When a robot's load table is lifted off for service, its screw actuator loses its upper support. This part catches it after a drop of about 2 mm, so that the bracket on its rod stays under the table's screw holes. It stands on the flat, sloping steel floor of a drained well, 70 mm wide between its walls. At this place the actuator's tube, 38 mm in diameter, runs almost parallel to the floor, with its axis 47 mm above it and midway between the walls. In service the tube only swings upward from there and must not touch. The load is the actuator's weight, about 25 N. Water must be able to run past on the floor. The shop builds 40 robots a year, with one such part in each.

With its axis 47 mm up, the tube's underside is 28 mm above the floor. A 2 mm drop puts the bottom of the saddle at 26 mm. I cut the saddle with a radius of 20 mm, 1 mm more than the tube's, so the tube finds the middle by itself and the coating has room.

25 N asks for no strength, so the plate is sized for handling and welding: S235, 6 mm thick, 50 mm wide and 36 mm high. The saddle is open 35 mm wide at the top, and its horns keep the tube from rolling aside. 10 mm stays free on each side for water. It is a plain laser-cut blank with no bend, welded upright on the floor and coated with the hull.

CAD program (FreeCAD, mm):

```python
"""Actuator rest."""

import FreeCAD as App
import Part
from FreeCAD import Vector

REST = (50, 36, 6)
REST_SADDLE = (46, 20)

(wide, high, thick), (middle, radius) = REST, REST_SADDLE
rest = Part.makeBox(wide, high, thick, Vector(-wide / 2, 0, -thick / 2))
top_corners = [
    e for e in rest.Edges
    if abs(e.CenterOfMass.z) < 1e-6 and abs(e.CenterOfMass.y - high) < 1e-6
]
rest = rest.makeFillet(3, top_corners)
rest = rest.cut(Part.makeCylinder(radius, thick + 2, Vector(0, middle, -thick / 2 - 1)))

result = rest
Part.show(result)
```
